One end of a 2 m roller brush turns in a flange bearing at up to 190 rpm. Measured outward from the brush's end, the bearing's inner ring, 25 mm bore, reaches from 37 to 71 mm and is held by two set screws. The brush is a 60 mm square tube, closed flush by a 12 mm plate with a 26.3 mm centre hole and four M6 threads on a 34 mm square. Bristle segments slide over the tube and must be kept from coming off; their ends are 110 mm across. The bearing carries about 200 N. Dust and dew are constant. One per robot, 120 a year.

Three jobs meet here: centring the brush, holding the segments on and turning in the bearing. One turned piece does all three, so no joint lies between the spigot and the bearing's seat.

A spigot 26 mm across and 6 long enters the plate's hole. Behind it a flange 100 mm across and 10 thick covers the square tube and overlaps the segments' ends. Four 6.6 mm holes take the M6 screws.

The shank is 30 mm thick up to 37 mm, where its shoulder meets the inner ring. From there to 71 mm the seat is 24.98 mm, a slip fit, so the bearing comes off once its set screws are loosened. Strength is no issue: 200 N at 44 mm from the flange bends the shank with about 3 MPa. C45 stands up to the set screws' points, and zinc plating keeps the fit from rusting.

The model, in build123d:

```python
"""Brush journal."""

from build123d import *

SLIP = 0.02
LEAD_IN = 0.6
SEGMENT_L = 209
SEGMENTS = 10
BRUSH_END = SEGMENT_L * SEGMENTS / 2
HUB_FLANGE = (100, 10)
HUB_SPIGOT = (26, 6)
HUB_PITCH = 34
JOURNAL_D = 25
FRAME_END = 1118
CLEAR = {3: 3.4, 4: 4.5, 5: 5.5, 6: 6.6, 8: 9, 10: 11, 12: 13.5}


def corners(dx, dy, centre=(0, 0)):
    return [(centre[0] + i * dx / 2, centre[1] + j * dy / 2) for i in (-1, 1) for j in (-1, 1)]


def section(*points):
    """Half the section of a round piece, as (radius, z), to revolve about z."""
    return Face(Wire.make_polygon([(r, 0, z) for r, z in points]))


def drill(points, d, plane=Plane.XY, depth=None):
    """Holes down from a plane, or right through; a tapped through hole is drawn at its thread's diameter."""
    start = plane if depth else plane.offset(3000)
    add([Solid.make_cylinder(d / 2, depth or 6000, Plane(start.from_local_coords((*p, 0)), z_dir=-plane.z_dir)) for p in points], mode=Mode.SUBTRACT)


def hub_flange():
    spigot, rim = HUB_SPIGOT[0] / 2, HUB_FLANGE[0] / 2
    return [(spigot - LEAD_IN, -HUB_SPIGOT[1]), (spigot, LEAD_IN - HUB_SPIGOT[1]), (spigot, 0), (rim, 0), (rim, HUB_FLANGE[1])]


seat, end, shoulder = (JOURNAL_D - SLIP) / 2, FRAME_END - 2 - BRUSH_END, FRAME_END - 36 - BRUSH_END
with BuildPart() as journal:
    revolve(section((0, -HUB_SPIGOT[1]), *hub_flange(), (15, HUB_FLANGE[1]), (15, shoulder), (seat, shoulder), (seat, end - 1), (seat - 1, end), (0, end)), Axis.Z)
    drill(corners(HUB_PITCH, HUB_PITCH), CLEAR[6])

result = journal.part
```
